We need the floor and both end walls of a hospital robot's drive base, two a year. Measure from the middle of the underside, x to the rear, z up.
- Two mild steel side plates, 3 mm thick and 516 long, stand on the floor between the end walls and are welded in. Their outer faces are 360 apart and their tops at z 292, where a cover plate lies.
- A 9 kg battery, 370 x 140 x 115, lies lengthwise at x 40 and slides out forward. Its straps have M5 threads at (±125, ±89).
- Motor brackets: M6 threads at x −48, 0 and 48, y ±112.
- M5 screws from above at (244, ±30), (−164, ±30) and (228, 135). The last clamps the chassis's earth lug, 10 mm wide, from the 230 V inverter.
- Front hatch: M5 at y ±150, z 30, 125 and 220. Fitters reach terminals up to z 245 through it.
- Rear key switch: 22 mm, at y 91, z 163.

The tyres leave 384 mm of width. Disinfectant gets on everything.

One sheet can be the floor and both ends, so only the side plates need welding. I choose 2 mm S235, laser cut with every hole and bent twice to 520 x 360 x 292 mm. It welds readily to the steel sides, and powder coating after welding protects the seams from disinfectant. Powder insulates, so a 14 mm circle round the earth screw's hole is masked on the floor's upper face and stays bare; it is greased over once the lug is tight.

The front opening is 270 mm wide and reaches up to z 265. That passes the battery and a fitter's hands to the terminals. It leaves a 45 mm post at each side for the hatch screws, and a 27 mm strip across the top that ties them together. The opening also runs 8 mm into the floor. This removes the bend there, so the battery slides out over a flat edge.

Two millimetres hold only two and a half turns of an M5 thread. For the hatch screws and those from above, the hole is therefore 6.4 mm, for a pressed-in nut. Brackets and straps have their own threads, so their holes are plain clearance, 6.6 and 5.5 mm.

CAD program (CadQuery, mm):

```python
"""Chassis tub. z = 0 is the ground, 70 below the tub's underside, so each z here is 70 more than in the brief."""

import cadquery as cq

CHASSIS_L, CHASSIS_W, CHASSIS_LOW, CHASSIS_TOP = 520, 360, 70, 362
TUB_T = 2
BRACKET_Y = 82
BRACKET_BOLTS = [(x, 30) for x in (-48, 0, 48)]
BATTERY = (370, 140, 115)
STRAP_X = 125
STRAP_FOOT = 26
BATTERY_X = 40
FOAM_GAP = 3
STOP_BOLTS = ((16, -30), (16, 30))
WINDOW_W = 270
WINDOW_TOP = 335
HATCH_BOLTS = [(side * (WINDOW_W / 2 + 15), z) for side in (-1, 1) for z in (100, 195, 290)]
KEY_SWITCH = (91, 233)
EARTH_AT = (228, 135)
CLEAR = {2: 2.4, 3: 3.4, 4: 4.5, 5: 5.5, 6: 6.6, 8: 9}

CLINCH = {5: (6.4, 8.7, 2), 6: (8.7, 11, 4)}  # shank, body, height
STRAP_Y = BATTERY[1] / 2 + FOAM_GAP
STRAP_BOLT = STRAP_Y + STRAP_FOOT - 10
FLOOR_NUTS = [EARTH_AT] + [(BATTERY_X + side * (BATTERY[0] / 2 + FOAM_GAP + x), y) for side in (1, -1) for x, y in STOP_BOLTS]

# inside radii are one thickness
inside = (
    cq.Workplane("XY", origin=(0, 0, CHASSIS_LOW + TUB_T))
    .box(CHASSIS_L - 2 * TUB_T, CHASSIS_W, CHASSIS_TOP - CHASSIS_LOW - TUB_T, centered=(True, True, False))
    .edges("|Y and <Z")
    .fillet(TUB_T)
)
tub = (
    cq.Workplane("XY", origin=(0, 0, CHASSIS_LOW))
    .box(CHASSIS_L, CHASSIS_W, CHASSIS_TOP - CHASSIS_LOW, centered=(True, True, False))
    .edges("|Y and <Z")
    .fillet(2 * TUB_T)
    .cut(inside)
)

underside = cq.Workplane("XY", origin=(0, 0, CHASSIS_LOW))
bracket_holes = [(x, side * (BRACKET_Y + y)) for x, y in BRACKET_BOLTS for side in (-1, 1)]
strap_holes = [(x, y) for x in (-STRAP_X, STRAP_X) for y in (-STRAP_BOLT, STRAP_BOLT)]
for points, d in ((bracket_holes, CLEAR[6]), (strap_holes, CLEAR[5]), (FLOOR_NUTS, CLINCH[5][0])):
    tub = tub.cut(underside.pushPoints(points).circle(d / 2).extrude(TUB_T + 1))

key_switch = cq.Workplane("YZ", origin=(CHASSIS_L / 2, 0, 0)).pushPoints([KEY_SWITCH]).circle(22.4 / 2).extrude(-(TUB_T + 1))
tub = tub.cut(key_switch)

# the battery slides out here
window = (
    cq.Workplane("XY", origin=(-CHASSIS_L / 2, 0, 0))
    .box(4 * TUB_T, WINDOW_W, WINDOW_TOP, centered=(False, True, False))
    .edges("|X")
    .fillet(10)
)
tub = tub.cut(window)

hatch_nuts = cq.Workplane("YZ", origin=(-CHASSIS_L / 2, 0, 0)).pushPoints(HATCH_BOLTS).circle(CLINCH[5][0] / 2).extrude(TUB_T + 1)
tub = tub.cut(hatch_nuts)

result = tub
```
